One side of a tipping wrist housing needs a journal that also lets cables through. The drive acts on the other side, so this one passes no torque. Distances run outward along the tipping axis from the tool's axis.

- Housing: a recess of 90 mm with its floor at 92 mm, and six tapped M8 holes on a 72 mm circle.
- A lip seal on 90 mm, at 101 to 110 mm.
- A taper roller bearing, 90 × 125 × 23, at 112 to 135 mm, its large end outward. The inner ring must be held inward. The bearing is packed with grease, which must stay in; its bore ends at 137 mm.
- A cable grommet with a 50 mm flange goes in last, through this part.
- Load at rest: about 1.2 kN radial and 2 kN axial; three times that in an emergency stop. Travel: 130° each way.
- Yearly need: 1,500.

The grommet and the screws leave little choice of bore. At 55 mm it passes the 50 mm flange and still leaves 4 mm of wall inside the 9 mm screw holes; outside them 4.5 mm remain. Walls that thin, with a seal running on them, ask for steel: 42CrMo4, turned from hollow bar.

One 90 mm cylinder does three jobs. It enters the housing's recess, carries the seal and seats the bearing, so it is ground in one pass.

A collar, 124 mm across and 6 mm thick, begins at 135 mm, against the bearing's inner ring. The six M8 screws run the full 49 mm through the hub and draw the ring inward. The collar's edge runs about half a millimetre inside the bearing's bore, and so keeps the grease in without a second seal.

The model, in CadQuery:

```python
"""Cable hub."""

import cadquery as cq

LEAD_IN = 0.8
CLEARANCE = {3: 3.4, 4: 4.5, 5: 5.5, 6: 6.6, 8: 9, 10: 11, 12: 13.5, 16: 17.5}

HUB_BEARING = (90, 125, 23)  # 32918
BEND_FLOOR = -137
TILT_SIDE = 96
HUB_SEAT = TILT_SIDE - 4
HUB_GRIP = 49
HUB_TOP = HUB_SEAT + HUB_GRIP
HUB_SHOULDER = -BEND_FLOOR - 2

HUB_BORE = 55
BORE_LEAD_IN = 1.5

shaft_r = HUB_BEARING[0] / 2
flange_r = (HUB_BEARING[1] - 1) / 2
bore_r = HUB_BORE / 2

# Half section as (radius, level), revolved about the y axis
hub = (
    cq.Workplane("XY")
    .polyline([
        (shaft_r - LEAD_IN, HUB_SEAT),
        (shaft_r, HUB_SEAT + LEAD_IN),
        (shaft_r, HUB_SHOULDER),
        (flange_r, HUB_SHOULDER),
        (flange_r, HUB_TOP - LEAD_IN),
        (flange_r - LEAD_IN, HUB_TOP),
        (bore_r + BORE_LEAD_IN, HUB_TOP),
        (bore_r, HUB_TOP - BORE_LEAD_IN),
        (bore_r, HUB_SEAT + BORE_LEAD_IN),
        (bore_r + BORE_LEAD_IN, HUB_SEAT),
    ])
    .close()
    .revolve(360, (0, 0, 0), (0, 1, 0))
)

# Clearance holes for six M8 screws
bolt_holes = (
    cq.Workplane("XZ", origin=(0, HUB_TOP, 0))
    .polarArray(36, 0, 360, 6)
    .circle(CLEARANCE[8] / 2)
    .extrude(HUB_GRIP)
)

result = hub.cut(bolt_holes)
```
